- Outer skin for the left side of a benchtop instrument; it hides a plain steel wall and its screw heads.
- Datum: wall's outer face x = 0 (outward positive), cabinet's rear face y = 0, bench z = 0.
- The wall covers y 1 to 370 and z 26 to 618. Its lower edge is rounded to 12 mm, and a base plate begins 15.5 mm inward of the outer face, at z 24.
- Four 2.9 self-tapping screws, 9.5 long, come from inside through the 2 mm wall at y 18 and 335, z 98 and 580.
- M4 screw heads, 7.6 mm wide, stand on the wall's outer face. They are 2.2 mm high at y 361, z 70, 285 and 505; at y 50 and 310, z 520; and at y 35 and 70, z 247. With their washers they are 2.7 mm high at y 33 and 63, z 341.
- Two 1.6 mm tubes run from front to rear at z 306 and 322, centred at x 9.5. They must lie below the outer surface.
- A top rim sits at z 618 and reaches out to x 14.5.
- It gets wiped down, and pushed by hand when the cabinet is moved.
- Yearly need: 600.

A skin about 600 × 378 mm that wraps round an edge and holds a tube channel would take many folds in sheet. I mould it in ABS with a 2.5 mm wall. It comes out coloured and with its screw bosses in place.

A flat panel of that size would feel soft under a hand. Nineteen horizontal grooves, 8.6 mm deep and 20 mm apart, corrugate it and stiffen it from front to rear. Their sides slope, so the part leaves the mould without slides.

Between two sets of grooves, a channel with a floor 39 mm wide takes both tubes, whose outer sides lie about 3 mm below the surface. The lower edge curls round at 32 mm radius and tucks 13.5 mm under the wall, stopping 2 mm short of the base plate.

Four bosses reach the wall, each with a hole 9.5 mm deep for the 7.5 mm of screw that enters. The end faces have 1° of draft, and the inside corners are rounded.

The part in CadQuery (millimetres):

```python
"""Side cover. Here the wall's outer face is x = -256.5 and outward is -x; y = 0 is the cabinet's rear face and z = 0 the bench."""

from math import radians, tan
import cadquery as cq

LEFT = -256.5
TOP = 618
DEPTH = 372
COVER_X, COVER_WALL, COVER_CURL, COVER_HOOK = -270, 2.5, 32, (-243, 33)
COVER_Y, GROOVE_DEPTH, CHANNEL = (-2, DEPTH + 4), 8.6, (292, 335)
COVER_ROOT = COVER_WALL / 2  # the radius in its inside corners
GROOVES = [115 + 20 * k for k in (*range(9), *range(12, 22))]
COVER_SCREWS = [(y, z) for y in (18, 335) for z in (98, 580)]
RIM_TOP = 630


def screw_boss(height):
    """A moulded boss for a 2.9 self-tapping screw, standing on z = 0."""
    return (
        cq.Workplane("XZ")
        .polyline([(2.4 / 2, 0), (6 / 2, 0), (6.5 / 2, height), (0, height), (0, 9.5), (2.2 / 2, 9.5)])
        .close()
        .revolve(360, (0, 0, 0), (0, 1, 0))
    )


def cover_body(inset):
    """The side cover's outer shape, or with its wall as inset the room inside it."""
    x, far, (y0, y1) = COVER_X + inset, COVER_X + COVER_CURL, COVER_Y
    floor, lean = COVER_X + GROOVE_DEPTH, COVER_CURL * tan(radians(1))
    body = (
        cq.Workplane("XZ")
        .polyline([(x, 21 + inset), (far + 1, 21 + inset), (far + 1, TOP + 0.1 - inset), (x, TOP + 0.1 - lean - inset)])
        .close()
        .extrude(2 * DEPTH, both=True)
        .edges("|Y and <X")
        .edges("<Z")
        .fillet(COVER_CURL - inset)
    )
    for low, high, slope in [(z - 2, z + 2.5, 4.5) for z in GROOVES] + [(CHANNEL[0] + 2, CHANNEL[1] - 2, 3)]:
        groove = (
            cq.Workplane("XZ")
            .polyline([(COVER_X - 1, low - slope), (floor, low), (floor, high), (COVER_X - 1, high + 1)])
            .close()
        )
        if inset:
            groove = groove.offset2D(inset, "intersection")
        body = body.cut(groove.extrude(2 * DEPTH, both=True).edges("|Y and >X").fillet(2 + inset))
    body = (
        body.edges("|Y and <X")
        .filter(lambda e: GROOVES[0] - 10 < e.Center().z < GROOVES[-1] + 10)
        .fillet(1.5)
    )
    plan = (
        cq.Workplane("XY")
        .polyline([(x - 0.01, y0 + inset + lean), (far, y0 + inset), (far, y1 - inset), (x - 0.01, y1 - inset - lean)])
        .close()
        .extrude(RIM_TOP)
    )
    body = body.intersect(plan)
    if inset:
        body = (
            body.faces("<Y or >Y or >Z")
            .edges()
            .filter(lambda e: e.Center().x < far - 1)
            .fillet(COVER_ROOT)
        )
    return body


def cover_parting():
    """The room on the cabinet's side of the cover's open edge."""
    hook_x, hook_z = COVER_HOOK
    return (
        cq.Workplane("XZ")
        .polyline([(LEFT, 700), (LEFT, hook_z + 10), (hook_x, hook_z), (hook_x, -60), (0, -60), (0, 700)])
        .close()
        .extrude(2 * DEPTH, both=True)
        .edges("|Y and <X")
        .edges("<Z")
        .fillet(14)
    )


cover = cover_body(0).cut(cover_body(COVER_WALL)).cut(cover_parting())

boss = screw_boss(LEFT - COVER_X - COVER_WALL + 0.5).rotate((0, 0, 0), (0, 1, 0), -90)
for y, z in COVER_SCREWS:  # bosses
    cover = cover.union(boss.translate((LEFT, y, z)))

result = cover
```
